Eight M5 cap screws, with heads 8.5 mm across and 5 mm high, hold the thin hub of a strain wave gear's cup to its output, and something must spread their pressure over the hub. The hub is 32 mm across and 4.3 mm thick, with a 16 mm bore and the screws on a 24 mm circle. The cup is 48.8 mm wide inside, and 11.8 mm is free between the hub and the screw on the motor shaft's end, heads included. The joint passes 56 N m and runs in grease. Yearly need: 1,000.

Single washers would not fit well: the screws stand only 9.2 mm apart, and an M5 washer is 10 mm across. One ring under all eight heads solves this and goes in as a single piece.

It is laser-cut from 2 mm C45, deburred and blackened. C45 stands the pressure of the heads better than soft sheet. With 5 mm heads below it, the ring leaves 4.8 mm to the screw on the motor shaft's end.

The heads reach from 7.75 to 16.25 mm radius. A bore of 14 mm and an outside of 34 mm support them fully, with 0.75 mm to spare on each side. The ring laps the hub's edge by 1 mm and stays well clear of the cup's wall. Its eight holes are 5.5 mm, so the screws, and not the ring, settle where it lies.

CAD program (FreeCAD, mm):

```python
"""J2 clamp ring."""

import FreeCAD as App
import Part
from FreeCAD import Vector

CLEAR = {3: 3.4, 4: 4.5, 5: 5.5, 6: 6.6, 8: 9, 10: 11}  # ISO 273 medium


class Gear:
    """A strain wave set with its bolted crossed roller bearing: motor face on z = 0, output toward +z."""

    def __init__(self, boss_d, boss_bore, boss_bolts, cup_screw):
        self.boss_d = boss_d
        self.boss_bore = boss_bore
        self.boss_bolts = boss_bolts
        self.cup_screw = cup_screw


J2_GEAR = Gear(boss_d=32, boss_bore=16, boss_bolts=24, cup_screw=5)  # size 20
CLAMP_T = 2
GEAR_SCREWS = 8
gear = J2_GEAR

clamp = Part.makeCylinder(gear.boss_d / 2 + 1, CLAMP_T)
holes = [Part.makeCylinder(gear.boss_bore / 2 - 1, CLAMP_T)]
for i in range(GEAR_SCREWS):
    hole = Part.makeCylinder(CLEAR[gear.cup_screw] / 2, CLAMP_T, Vector(gear.boss_bolts / 2, 0, 0))
    hole.rotate(Vector(0, 0, 0), Vector(0, 0, 1), i * 360 / GEAR_SCREWS)
    holes.append(hole)
clamp = clamp.cut(holes)

result = clamp
Part.show(result)
```
